- Datum: the open end of a valve's sleeve, z pointing into it.
- The part holds the rim of a flat spring in that end. The spring guides the valve's stem.
- Sleeve: a recess of 18.4 mm diameter, 2.8 mm deep; behind it the bore is 17.2 mm, which leaves a ledge. The wall round the recess is 0.74 mm thick.
- Spring: 18.3 mm outside and 0.3 mm thick, lying on the ledge. Its slots reach out to 16.4 mm diameter, and the arms between them must flex freely.
- The stem's head, 10 mm across, moves through the middle.
- Nothing may stand out beyond z = 0, where the sleeve can meet a stop.
- Load: the stem pushes the spring's middle 0.18 to 0.56 mm into the sleeve, so the rim bears on the ledge. The part sees only prying, well under 15 N.
- Dry nitrogen; 1,500 a year.

The spring already pushes its rim onto the ledge, so the part only has to keep that rim flat. A plain pressed ring does it, without a thread in a 0.74 mm wall. It is turned from 316L bar to suit the gas.

The height is 2.5 mm. With the 0.3 mm spring behind it, the ring fills the recess and ends flush with the sleeve.

The bore is 16.5 mm, just outside the spring's slots at 16.4 mm, so the ring supports the solid rim and leaves the arms free. The stem's 10 mm head has ample room.

The outside is 18.46 mm, an interference of 0.06 mm in the recess. The leading edge has a 0.2 mm chamfer, so that the ring starts square and doesn't shave the bore.

CAD program (build123d, mm):

```python
"""Retaining ring."""

from build123d import *

TIGHT = 0.06
SPRING_D = 18.4
RING_BORE = 16.5
RING_H = 2.5
UP = (Align.CENTER, Align.CENTER, Align.MIN)


def rim(part, d, z):
    """The circular edge of that diameter at that height."""
    return [e for e in part.edges().filter_by(GeomType.CIRCLE) if abs(2 * e.radius - d) + abs(e.arc_center.Z - z) < 1e-4]


with BuildPart() as ring:
    Cylinder((SPRING_D + TIGHT) / 2, RING_H, align=UP)
    chamfer(rim(ring, SPRING_D + TIGHT, RING_H), 0.2)
    Hole(RING_BORE / 2)

result = ring.part
```
